This axle carries a gear idler in a U-shaped arm and also ends the arm's swing. Take the arm's front outer face as zero. The arm is 16.4 mm wide, with Ø6 holes in two 2 mm cheeks; the idler's bronze bush, Ø6 bore, lies between them from 2.2 to 14.2 mm and presses with up to 280 N.

In front, a fixed plate begins at −2.3 mm and has a blind recess with its floor at −4.5 mm. When the gears are at their right depth, the recess's wall stands 4 mm from the axle's centre, and the axle must stop against it with up to 257 N. Any error there goes straight into the gear mesh. Behind, there is room to 26 mm. The axle must come out for service. 1,500 a year.

One piece does both jobs, so the stop is tied to the idler's centre without any joint between. A head of Ø8, 4 mm long, is the stop: its radius is the 4 mm asked for. It reaches to 0.5 mm from the recess's floor, which gives 1.4 mm of contact after its 0.3 mm chamfer.

Head and journal are ground in one holding, to 0.01 mm of each other, because their eccentricity would change the mesh as the axle creeps round. The steel is 420 stainless, turned from bar and hardened for the bush and the stop.

The journal is Ø5.97. Taking the idler's load at mid-span, it bends with 280 × 14.4 / 4 / 20.9 = 48 MPa.

The head holds it at the front. At the back, a Ø5 groove at 16.8 mm takes an E-clip, leaving 0.4 mm of play over the bent arm and 1.2 mm of land behind the clip.

The model, in FreeCAD:

```python
"""Idler axle."""

import FreeCAD as App
import Part
from FreeCAD import Vector

RUN = 0.03  # running clearance, off the shaft
SHEET_PLAY = 0.4
LEAD_IN = 0.3
CLIPS, CLIP_PLAY, CLIP_LAND = {3.2: (7, 0.6), 5: (11, 0.7)}, 0.05, 1.2  # DIN 6799 by groove: outside and thickness
ARM_W = 16.4
AXLE_D, AXLE_HEAD, AXLE_HEAD_T, AXLE_GROOVE = 6, 8, 4, 5


def ring(outside, bore, length):
    return Part.makeCylinder(outside / 2, length).cut(Part.makeCylinder(bore / 2, length))


def clip_groove(diameter):
    """From z = 0 upward."""
    outside, thickness = CLIPS[diameter]
    return ring(outside, diameter, thickness + CLIP_PLAY)


AXLE_GRIP = ARM_W + SHEET_PLAY
AXLE_L = AXLE_GRIP + CLIPS[AXLE_GROOVE][1] + CLIP_PLAY + CLIP_LAND

head = Part.makeCylinder(AXLE_HEAD / 2, AXLE_HEAD_T, Vector(0, 0, -AXLE_HEAD_T))
shaft = Part.makeCylinder((AXLE_D - RUN) / 2, AXLE_L)
axle = head.fuse(shaft).removeSplitter()
ends = [e for e in axle.Edges if any(abs(e.CenterOfMass.z - z) < 1e-3 for z in (-AXLE_HEAD_T, AXLE_L))]
axle = axle.makeChamfer(LEAD_IN, ends)
axle = axle.cut(clip_groove(AXLE_GROOVE).translated(Vector(0, 0, AXLE_GRIP)))

result = axle
Part.show(result)
```
